A threaded sleeve locks the folding arm of a drone, and this part must stop it unscrewing in flight, against up to 3 N m, yet let it tighten freely and release to a thumb. Along the arm from the hinge pin, outward positive, the seated sleeve's 79 mm collar spans 14 to 22 and has 30 notches, 3.1 deep, each with one square flank and one ramp; the sleeve arrives from the outer end. On the side away from the pin the fixed hinge half has a flat 30 mm from the arm's axis, ending at -34, with M4 threads at -57 and -41; 480 are needed a year, for outdoor use.

Foot, spring and tooth can be one piece, with no pivot to wear or lose. I mill it from 7075-T6 plate, which is springy enough for the small lift needed.

The foot is 11.5 high and carries a leaf 15 wide and 1.4 thick, 0.6 mm clear of the collar. The tooth reaches 1.9 mm into a notch. A thumb force of 8 N, 64 mm from the leaf's root, raises the tooth by about 2.0 mm, and bends the leaf with 8 × 64 / 4.9 = 104 MPa.

The tooth is thinned to 2.5 mm to fit the notch. The collar's square flank pushes it sideways, where the leaf is 15 mm deep: 3 N m is 78 N at the tooth and about 77 MPa. That push can't lift it.

The tooth's outer side slopes at 30°, so the arriving collar raises it. The leaf's end turns up at 30° as a thumb tab, and 2.2 mm fillets ease its root.

The model, in build123d:

```python
"""Sleeve catch. A springy pawl on the fixed half. It clicks over the collar's teeth wherever the sleeve seats, and the sleeve can't turn back until a thumb lifts it.
The square flank pushes it sideways, and so can't raise it."""

import math
from typing import NamedTuple
from build123d import *

PITCH = {3: 0.5, 4: 0.7, 5: 0.8, 6: 1, 8: 1.25}
CLEAR = {3: 3.4, 4: 4.5, 5: 5.5, 6: 6.6, 8: 8.5}
SLEEVE_COLLAR_D = 79
CATCH_W, CATCH_T, CATCH_SEAT, CATCH_FOOT_H, CATCH_FOOT, CATCH_SCREWS = 15, 1.4, 30, 11.5, (-62, -36), (-57, -41)
PAWL_W = 2.5
PAWL_X = (16, 20)
PAWL_DEPTH = 1.9
CATCH_RAMP = 30
CATCH_KNEE = 27
CATCH_END = 34
CATCH_FILLET = 2.2


def sin(degrees):
    return math.sin(math.radians(degrees))


def cos(degrees):
    return math.cos(math.radians(degrees))


def tan(degrees):
    return math.tan(math.radians(degrees))


class Bore(NamedTuple):
    """A drilled hole. thread: how deep it is tapped; head: its counterbore's diameter and depth; sink: its countersink's diameter."""
    at: tuple
    along: tuple
    d: float
    depth: float
    through: bool = True
    thread: float = 0
    head: tuple = None
    sink: float = 0
    reamed: bool = False


def radial(x, r, angle):
    """The place and the way of a hole that points at the x axis, from that angle past y."""
    return (x, r * cos(angle), r * sin(angle)), (0, -cos(angle), -sin(angle))


def drills(bores):
    """The room that those holes take."""
    solids = []
    for b in bores:
        mouth = Plane(b.at, z_dir=b.along)
        if b.thread and not b.through:
            solids.append(Solid.make_cylinder((b.d - PITCH[b.d]) / 2, b.depth, mouth))
        solids.append(Solid.make_cylinder(b.d / 2, b.thread or b.depth, mouth))
        if not (b.through or b.thread or b.reamed):
            solids.append(Solid.make_cone(b.d / 2, 0, 0.3 * b.d, mouth.offset(b.depth)))
        if b.head:
            solids.append(Solid.make_cylinder(b.head[0] / 2, b.head[1], mouth))
        if b.sink:
            solids.append(Solid.make_cone(b.sink / 2, b.d / 2, (b.sink - b.d) / 2, mouth))
    return solids


def corners_near(sketch, *points):
    return [sketch.vertices().sort_by_distance((*p, 0))[0] for p in points]


CATCH_TOP = CATCH_SEAT + CATCH_FOOT_H
CATCH_UNDER = CATCH_TOP - CATCH_T
CATCH_BORES = [Bore(*radial(x, CATCH_TOP, 180), CLEAR[4], CATCH_FOOT_H) for x in CATCH_SCREWS]


def catch_side(pawl=True):
    """The catch, seen along the pin: foot, leaf and thumb tab, with or without the tooth."""
    (start, root), rise, tip = CATCH_FOOT, (CATCH_END - CATCH_KNEE) * tan(CATCH_RAMP), SLEEVE_COLLAR_D / 2 - PAWL_DEPTH
    tooth = [(PAWL_X[0], CATCH_UNDER), (PAWL_X[0], tip), (PAWL_X[1], tip), (PAWL_X[1] + (CATCH_UNDER - tip) / tan(CATCH_RAMP), CATCH_UNDER)]
    corners = [(start, CATCH_SEAT), (root, CATCH_SEAT), (root, CATCH_UNDER), *tooth * pawl, (CATCH_KNEE, CATCH_UNDER), (CATCH_END, CATCH_UNDER + rise),
               (CATCH_END - 0.8, CATCH_TOP + rise), (CATCH_KNEE - 0.8, CATCH_TOP), (start, CATCH_TOP)]
    corners = [(x, -r) for x, r in corners]
    with BuildSketch() as side:
        Polygon(*reversed(corners), align=None)
        fillet(corners_near(side, corners[2], corners[-2], *[corners[3], corners[6]] * pawl), CATCH_FILLET)
    return side.sketch


with BuildPart() as catch:
    extrude(catch_side(pawl=False), CATCH_W / 2, both=True)
    extrude(catch_side(), PAWL_W / 2, both=True)
    add(drills(CATCH_BORES), mode=Mode.SUBTRACT)

result = catch.part
```
